A robot arm stands on a pedestal above a hospital cart's deck, and this piece hides one side of that pedestal, from the cart's middle plane outward, against splashes and fingers. From the arm's vertical axis at the deck's top, it must clear an 80 mm square post, a 160 mm disc at heights 189 to 201 and a 156 mm flange above it up to 211, and close round a 118 mm tube that ends at 255; in front it meets a turret about 200 mm wide, whose rear edge is 105 mm ahead at the deck and leans back 7°; an opposite half meets it at the middle plane with foam 1 mm thick when squeezed; and a bracket from the post needs a flat strip 30 × 116 mm inside, centred at height 103. It carries no load but knocks, and 150 are needed a year.

The piece is a deep, curved half shell that has to meet a turret, a round tube and its other half with true edges. Formed sheet would thin over that depth, so it is injection moulded in ABS V0. A two-part aluminium tool is enough for 150 a year.

- **Draw:** it leaves the tool sideways. The section narrows from 116 mm half width at the deck to about 92 mm near the top, with 1.2° of draft and no undercut in that direction.
- **Wall:** 3 mm throughout. At the disc and the flange this still leaves about 11 mm of room inside.
- **Collar:** the top closes round the tube with 0.5 mm of play, so the arm's foot does not rub.
- **Edges:** the rear seam stops 0.5 mm short of the middle plane, half of the foam's room. The front edge follows the turret's lean; its 0.6° of draft opens the gap from 0.2 mm at the middle plane to about 1.2 mm at the side.
- **Side:** nearly flat and upright at mid-height, which gives the bracket its bonding strip.

The outside also has a rectangular groove, 1 mm deep, and two short slots. The slots, 12 × 3.5 mm each, are only 1 mm deep like the groove, and leave 2 mm of wall behind them: right through the wall they would stop a finger but let splashes in.

The part in CadQuery (millimetres):

```python
"""Far shroud. The arm's axis stands at x = -112, y = 0, and the deck's top is at z = 781; the turret lies toward -x."""

from math import atan2, cos, hypot, radians, sin, tan

import cadquery as cq

WALL = 3  # moulded ABS
COVER_TOP = 776
FRONT_X = -248
TURRET_LEAN = 7
TURRET_DEPTH = 27
LEAN_Z = 750
DECK_T = 5
DECK_Z = COVER_TOP + DECK_T
LEANING = cq.Plane((FRONT_X, 0, LEAN_Z), (0, -1, 0), (-cos(radians(TURRET_LEAN)), 0, sin(radians(TURRET_LEAN))))
SHROUD = [(DECK_Z + 3.3, 74, 116, 70), (790, 44, 109, 62), (797, 8, 105, 52), (806, -24, 102, 44), (826, -44, 100, 40), (856, -45, 99, 40),
          (884, -34, 98, 40), (904, -12, 97.3, 40), (920, 12, 96.8, 40), (944, 24, 96, 40), (972, 25, 95, 40), (996, 22, 92, 40),
          (1013, 12, 82, 38), (1022, -6, 64, 34)]
SHROUD_LEAN = 1.95
SHROUD_GAP = 0.5
SHROUD_DRAFT = 1.2
ARM_X = -112
SHOULDER_Z = 1104
LARGE_D = 124
LARGE_OUT = 68
FOOT_TOP = SHOULDER_Z - LARGE_OUT


def corner_arc(before, corner, after, radius):
    """Start, middle and end of the arc that rounds a corner between two neighbours."""
    at = cq.Vector(*corner)
    back, on = (cq.Vector(*before) - at).normalized(), (cq.Vector(*after) - at).normalized()
    half = back.getAngle(on) / 2
    return (at + back * (radius / tan(half)), at + (back + on).normalized() * (radius / sin(half) - radius),
            at + on * (radius / tan(half)))


def oblong(w, h, r, at, plane):
    """A rectangle with round corners about a point."""
    return (
        cq.Workplane(plane)
        .moveTo(at[0] - w / 2 + r, at[1] - h / 2)
        .hLine(w - 2 * r).tangentArcPoint((r, r))
        .vLine(h - 2 * r).tangentArcPoint((-r, r))
        .hLine(2 * r - w).tangentArcPoint((-r, -r))
        .vLine(2 * r - h).tangentArcPoint((r, -r))
        .close()
        .val()
    )


def evenly(rows, count):
    """Rows at even steps, on curves that pass through the given ones without overshoot."""
    steps = [hypot(b[0] - a[0], b[1] - a[1]) for a, b in zip(rows, rows[1:])]
    rates = [[(v - u) / h for u, v in zip(a, b)] for a, b, h in zip(rows, rows[1:], steps)]
    slopes = [rates[0], *([2 * p * q / (p + q) if p * q > 0 else 0 for p, q in zip(a, b)] for a, b in zip(rates, rates[1:])), rates[-1]]
    out = []
    for i in range(count):
        s, k = i * sum(steps) / (count - 1), 0
        while k < len(steps) - 1 and s > steps[k]:
            s, k = s - steps[k], k + 1
        t, h = s / steps[k], steps[k]
        out.append([(1 + 2 * t) * (1 - t) ** 2 * a + t * (1 - t) ** 2 * h * p + t * t * (3 - 2 * t) * b + t * t * (t - 1) * h * q
                    for a, b, p, q in zip(rows[k], rows[k + 1], slopes[k], slopes[k + 1])])
    return out


def shroud_body(wall):
    """The near half of the shroud round the pedestal as a solid, or with a wall the room in it; it draws toward -y."""
    sections, rows, lean = [], evenly(SHROUD, 25), tan(radians(SHROUD_DRAFT))
    for k, (z, rear, half, r) in enumerate(rows):
        before, after = rows[max(k - 1, 0)], rows[min(k + 1, len(rows) - 1)]
        slope = atan2(before[1] - after[1], after[0] - before[0])
        z, rear, half, front = z - wall * sin(slope), rear - wall * cos(slope), half - wall, FRONT_X - wall
        taper = lean / max(cos(slope), 0.25)
        side = (rear + wall * taper, wall)
        start, mid, end = corner_arc((front, -half), (rear - half * taper, -half), side, r - wall)
        sections.append(
            cq.Workplane("XY", origin=(0, 0, z))
            .moveTo(front, -half)
            .lineTo(start.x, start.y)
            .threePointArc(mid, end)
            .lineTo(*side)
            .lineTo(front, wall)
            .close()
            .val()
        )
    skirt = cq.Solid.extrudeLinear(cq.Face.makeFromWires(sections[0]), cq.Vector(0, 0, -WALL))
    above = cq.Workplane(cq.Plane((0, 0, SHROUD[-1][0] - wall - 0.2), (1, 0, 0), (0, -lean, 1))).rect(600, 400).extrude(20)

    neck = LARGE_D / 2 - wall
    foot, top = (neck + 22 + wall / 2, 1008 - wall), (neck + 0.5, FOOT_TOP - 0.5 + wall / 6)
    start, mid, end = corner_arc(foot, (neck + 4, 1026 - wall / 2), top, 14)
    collar = (
        cq.Workplane("YZ", origin=(ARM_X, 0, 0))
        .moveTo(0, foot[1])
        .lineTo(*foot)
        .lineTo(start.x, start.y)
        .threePointArc(mid, end)
        .lineTo(*top)
        .lineTo(0, top[1])
        .close()
        .revolve(360, (0, 0, 0), (0, 1, 0))
    )
    return cq.Workplane(obj=cq.Solid.makeLoft(sections)).union(cq.Workplane(obj=skirt)).cut(above).union(collar)


def make_near_shroud():
    beyond = cq.Workplane("XY").box(500, 200 + SHROUD_GAP, 400, centered=False).translate((-300, -SHROUD_GAP, 700))
    turret = (
        cq.Workplane(LEANING)
        .transformed(rotate=(0, 0.6, 0), offset=(0, 0, -TURRET_DEPTH - 0.2))
        .rect(400, 800)
        .extrude(100)
    )
    half = shroud_body(0).cut(beyond).cut(shroud_body(WALL)).cut(turret)

    hatch = cq.Plane((-172, 1 - 98.4, 874), (1, 0, 0), (0, -1, tan(radians(SHROUD_LEAN))))
    outward = cq.Vector(0, -3, 0)
    groove = cq.Face.makeFromWires(oblong(46, 76, 11, (0, 0), hatch), [oblong(43, 73, 9.5, (0, 0), hatch)])
    half = half.cut(cq.Workplane(obj=cq.Solid.extrudeLinear(groove, outward)))
    for v in (-7, 14):  # blind, to keep splashes out
        slot = cq.Face.makeFromWires(oblong(12, 3.5, 1.5, (-8, v), hatch))
        half = half.cut(cq.Workplane(obj=cq.Solid.extrudeLinear(slot, outward)))
    return half


piece = make_near_shroud()

result = piece.mirror("XZ")
```
